A toy blaster's drum must move on by one of its ten teeth for each turn of the feed crank, while the crank's pusher is drawn back. This wheel does it.

Datum: the wheel's own axis, y rearward, z up, with z 0 at the dart's bore, mm.
- Post: 5.5 across, from the floor at z −23.6 to z −15.8, with a 7 mm washer on top.
- Crank wheel: acetal, 72 teeth, module 0.5, 20°, shifted inward by 0.3 module, axis at y 35.7, teeth z −18.2 to −16.0. One turn for one turn; this wheel runs anticlockwise from above.
- Drum: axis along y at z 25, body radius 33. Its teeth reach radius 40 and lie at y 8.7 to 10.3.
- Leads are clipped on the floor, up to z −19.8.
- Feed plate: front edge at y 17.5, z −13.2 to −11.6. At the front of its stroke the pusher comes forward past it to y 12.2.

The wheel turns at about 116 rpm, and the stalled motor puts 0.055 N m on it. It must be possible to set the timing by eye at assembly. 100,000 a year.

Equal speed means 72 teeth here too, in the crank wheel's plane and with its shift. I mould the wheel in nylon, which runs well against the acetal crank wheel, and gate it on the hub's end, away from the teeth.

One curved vane stands on top, from z −16.0 to −8.7. The drum's teeth reach down to z −15, so the vane overlaps them by 6.3 mm and still passes 0.7 mm below the drum's body. Its tip runs at a radius of 17.2 mm, 0.3 mm short of the feed plate. The pusher reaches 5 mm into that circle, but only while the vane is on the front half of its turn, away from it. A drum tooth can only move across, along x, and the vane meets it as near as y 8.7, so that is the shortest lever. A stalled motor presses on the tooth with up to about 0.055 / 0.0087 = 6.3 N.

The vane is swept back from the direction of turning, so that it pushes the tooth along without flinging the drum past its place.

The toothed disc stays above the leads. Only a 9 mm hub goes down to the floor, which gives the bore enough length to keep the wheel from tilting. A small dimple in the top face marks the position in which it has to mesh with the crank wheel.

The model, in FreeCAD:

```python
"""Index wheel."""

import math
import FreeCAD as App
import Part
from FreeCAD import Vector

WALL = 1.8
DRAFT = 1.2
MODULE, PRESSURE_ANGLE, SHIFT, BACKLASH = 0.5, 20, 0.3, 0.07
PINION_TEETH = 10
CRANK_TEETH = 72
GEAR_WIDE = 2.2
TRAY_FLOOR = -25.4
CRANK_POSE = 50
WHEEL_POST = 5.4
FEED_Z = (-23.2, -20.7, -18.2)
VANE_Z, VANE_POSE = -8.7, 161.5
VANE_FACE, VANE_BACK = [(7, 22), (13, 11), (17.2, 0)], [(16.4, -2.6), (12.4, 2), (7, 6)]  # radius and angle; swept back, so that it does not fling the drum


def toward(start, length, angle):
    return start[0] + length * math.cos(math.radians(angle)), start[1] + length * math.sin(math.radians(angle))


def tan(angle):
    return math.tan(math.radians(angle))


def spot(axis, at, along):
    return Vector(*{"X": (along, *at), "Y": (at[0], along, at[1]), "Z": (*at, along)}[axis])


def post(axis, at, d, start, end, draft=0.0):
    """A round boss or hole along an axis, d across at its start."""
    base, way, long = spot(axis, at, start), spot(axis, (0, 0), end - start), abs(end - start)
    if draft:
        return Part.makeCone(d / 2, d / 2 - long * tan(draft), long, base, way)
    return Part.makeCylinder(d / 2, long, base, way)


def spur(teeth, start, end):
    """Involute teeth along z with one tooth on +x; pinions are shifted out and their wheels in."""
    shift = SHIFT if teeth == PINION_TEETH else -SHIFT
    pitch = MODULE * teeth / 2
    base, tip, root = pitch * math.cos(math.radians(PRESSURE_ANGLE)), pitch + MODULE * (0.95 + shift), pitch - MODULE * (1.3 - shift)
    involute = lambda r: math.degrees(math.sqrt(max(r * r / base**2 - 1, 0)) - math.acos(min(base / r, 1)))
    half = lambda r: math.degrees((MODULE * (math.pi / 2 + 2 * shift * tan(PRESSURE_ANGLE)) - BACKLASH) / (2 * pitch)) + involute(pitch) - involute(r)
    flank, edges = (root, (max(root, base) + tip) / 2, tip), []
    for k in range(teeth):
        at = lambda r, way, step=0: Vector(*toward((0, 0), r, 360 * (k + step) / teeth + way * half(r)), start)
        edges += [Part.Arc(*(at(r, -1) for r in flank)).toShape(), Part.makeLine(at(tip, -1), at(tip, 1))]
        edges += [Part.Arc(*(at(r, 1) for r in flank[::-1])).toShape(), Part.makeLine(at(root, 1), at(root, -1, 1))]
    return Part.Face(Part.Wire(edges)).extrude(Vector(0, 0, end - start))


def feed_wheel(mark):
    """The dimples of the two wheels are set facing each other, which times the drum to the pusher."""
    low = FEED_Z[2]
    wheel = spur(CRANK_TEETH, low, low + GEAR_WIDE)
    wheel = wheel.fuse(post("Z", (0, 0), WHEEL_POST + 3.6, low, TRAY_FLOOR + WALL + 0.1, DRAFT))
    wheel = wheel.cut(post("Z", toward((0, 0), 15, mark), 1.4, low + GEAR_WIDE, low + GEAR_WIDE - 0.3, 20))
    wheel = wheel.cut(post("Z", (0, 0), WHEEL_POST + 0.25, TRAY_FLOOR, 0))
    return wheel.removeSplitter()


def meshed(angle, teeth, other, direction):
    """The angle of a gear of other teeth that meshes, in that direction, with one that stands at angle."""
    return direction + 180 + 180 / other - (angle - direction) * teeth / other


INDEX_TURN = VANE_POSE + math.remainder(meshed(CRANK_POSE, CRANK_TEETH, CRANK_TEETH, -90) - VANE_POSE, 360 / CRANK_TEETH)

# its vane sweeps one tooth of the drum on while the pusher is withdrawn
wheel = feed_wheel(90 - INDEX_TURN)
vane_low = FEED_Z[2] + GEAR_WIDE
face, back = ([Vector(*toward((0, 0), *corner), vane_low) for corner in flank] for flank in (VANE_FACE, VANE_BACK))
outline = Part.Wire([
    Part.Arc(*face).toShape(),
    Part.makeLine(face[-1], back[0]),
    Part.Arc(*back).toShape(),
    Part.makeLine(back[-1], face[0]),
])
vane = Part.Face(outline).extrude(Vector(0, 0, VANE_Z - vane_low))

result = wheel.fuse(vane).removeSplitter()
Part.show(result)
```
